A 3 L chiller tank starts as a trough: a floor with both ends turned up, open along its two long sides. Design the piece that shuts one long side; the same piece turned round shuts the other.

- Trough, outside: 281 mm long, 128 mm high, lower corners of 4 mm radius, in 1 mm stainless steel. The inner width must stay 127 mm. At the top, its ends turn outward in lips that are 127 mm long and end 12 mm from the inner face.
- The joint must be liquid tight for the life of the unit, with water or glycol from -15 °C to room temperature, 96 mm deep.
- A flat lid surface lies 4 mm above the tank's top. A soft sealing tape, 10 mm wide and 6 mm thick, is squeezed between them; it runs all round, 2 to 12 mm outside the tank's inner face.
- Insulation lies flat against the outer face.
- 2,000 a year.

A permanent tight joint to stainless sheet means a weld, so this is 304 too, and 1 mm thick like the trough, so that both edges melt alike. It is laser cut and folded once, and passivated with the finished tank.

The plate covers the trough's edges instead of fitting between them. That keeps the inner width at 127 mm and puts the whole seam outside, where the torch reaches it. The outline is the trough's own: 281 × 128 mm with 4 mm lower corners, so the edges run flush along the seam.

The top turns outward in a lip that ends 12 mm from the inner face, which carries the full width of the tape. It also stiffens the only edge that has no weld. The rest stays flat for the insulation. At 96 mm depth the liquid presses with about 1 kPa, so no ribs are needed.

The lip is longer than the plate, for the sake of the tape's corners. The tape's frame measures 279 + 2 × 12 = 303 mm. With a lip of the plate's 281 mm, the tape would lie over an open notch of 11 × 12 mm at each corner and not be squeezed. So the lip is 303 mm long: it runs on flat for 11 mm past each end of the plate, butts against the trough's lip and is welded to it, with the bead dressed flush. A relief of 1 × 2 mm at each end of the bend lets the lip's ends stay flat in folding. It lies just inside the tape's frame, and the same bead shuts it.

The model, in OpenSCAD:

```openscad
// Tank side.

$fn = 96;

HEIGHT = 559;
STAINLESS = 1;
TOP_Z = HEIGHT - STAINLESS;
TANK_L = 279;
TANK_H = 127;
TANK_R = 3;
TANK_LIP = 12;
GASKET_GAP = 4;
TANK_TOP = TOP_Z - GASKET_GAP;
TANK_Z = TANK_TOP - TANK_H - STAINLESS;
TANK_OUT_L = TANK_L + 2 * STAINLESS;
TANK_LIP_L = TANK_L + 2 * TANK_LIP;  // as long as the tape's frame

height = TANK_TOP - TANK_Z;

function arc(c, r, from, to, steps = 24) =
    [for (i = [0:steps])
        let (a = from + (to - from) * i / steps)
        c + r * [cos(a), sin(a)]];

// Right-angle flange towards +x; the origin is the middle of its outside corner.
module flange(length, height, t, r) {
    reach = r + 1.5 * t;
    centre = [r + t, -r - t];
    rotate([90, 0, 0])
        linear_extrude(length, center = true)
            polygon(concat(
                [[0, -reach]],
                arc(centre, r + t, 180, 90),
                [[height, 0], [height, -t]],
                arc(centre, r, 90, 180),
                [[t, -reach]]
            ));
}

// Flat lip towards +x that runs on past both ends of its bend; reliefs as wide as the sheet is thick part them.
module lip(length, bend_length, width, t, r) {
    linear_extrude(t)
        difference() {
            translate([0, -length / 2])
                square([width, length]);
            translate([-1, -bend_length / 2 - t])
                square([1 + r + t, bend_length + 2 * t]);
        }
}

// Upright sheet with rounded bottom corners.
module sheet(length, height, t, r) {
    rotate([90, 0, 90])
        linear_extrude(t)
            hull() {
                for (side = [-1, 1])
                    translate([side * (length / 2 - r), r])
                        circle(r);
                translate([-length / 2, r])
                    square([length, height - r]);
            }
}

union() {
    // The sheet ends where the bend starts, inside the flange's straight leg.
    sheet(TANK_OUT_L, height - 2 * STAINLESS, STAINLESS, TANK_R + STAINLESS);
    translate([0, 0, height])
        flange(TANK_OUT_L, TANK_LIP, STAINLESS, STAINLESS);
    // The lip's ends butt against the trough's lips and carry the tape round the corners.
    translate([0, 0, height - STAINLESS])
        lip(TANK_LIP_L, TANK_OUT_L, TANK_LIP, STAINLESS, STAINLESS);
}
```
